A pallet stacker's mast upright stands on a base plate, beside the support leg that must take its bending moment. This part joins the two under the plate. Sizes are in mm: x from the truck's centre, y toward the forks, z from the floor.

- Leg: outer side face at x = 240, from z = 20 to 80.
- Base plate: 15 thick, underside at z = 80, from y = -130 to 190.
- Upright: a channel on top of the plate, x = 253 to 323, y = 70 to 190.
- Moment to pass from upright to leg: 6.1 kN m about the x axis.
- Room: a sheet cover lies against upright and plate at y = 190, from x = 289 outward and from z = 38 up; the lowered forks' sensors begin at y = 206; stay at least 20 above the floor.
- Permanent joint, indoor use.
- 300 a year.

The moment has to travel sideways from the upright to the leg, so it twists whatever lies between them. If the 15 mm base plate did this alone, over its full 320 mm, the shear stress would be about 260 MPa. S355 yields in shear at roughly 205 MPa.

A solid block under the plate makes the section deeper. It is 40 mm high and 120 mm long, the same length as the upright, so both channel flanges stand over it. Block and plate together form a section of 120 × 55 mm, and the stress drops to about 67 MPa.

The block is 80 mm wide. It touches the leg at x = 240 and ends at x = 320, under nearly the whole width of the upright. Its underside is 40 mm above the floor.

It is sawn from 80 × 40 mm S355 flat bar, which welds readily to leg and plate. The flat bar faces are the joint faces, and one edge is bevelled. The 67 MPa counts on a weld between block and plate along both ends of the block, and at y = 190 the two are flush, which leaves a fillet no ledge. So the block's top edge there has a bevel of 8 mm at 45°, which the weld fills, and the finished weld is ground flush for the cover.

The model, in FreeCAD:

```python
"""Mast foot. Under the base plate, it leads the upright's moment into the leg.
Here x = 0 is the block's own middle, 280 from the truck's centre; y and z are the truck's."""

import FreeCAD as App
import Part
from FreeCAD import Vector

BASE = (80, 95)
MAST_FOOT = (80, 40)
MAST_BACK = 190
OUTER_Y = 70
WELD_BEVEL = 8  # at y = 190 block and plate are flush, and a fillet has no ledge

part = Part.makeBox(
    MAST_FOOT[0],
    MAST_BACK - OUTER_Y,
    MAST_FOOT[1],
    Vector(-MAST_FOOT[0] / 2, OUTER_Y, BASE[0] - MAST_FOOT[1]),
)
bevel_edges = [
    e for e in part.Edges
    if abs(e.CenterOfMass.y - MAST_BACK) < 1e-4 and abs(e.CenterOfMass.z - BASE[0]) < 1e-4
]
part = part.makeChamfer(WELD_BEVEL, bevel_edges)

result = part
Part.show(result)
```
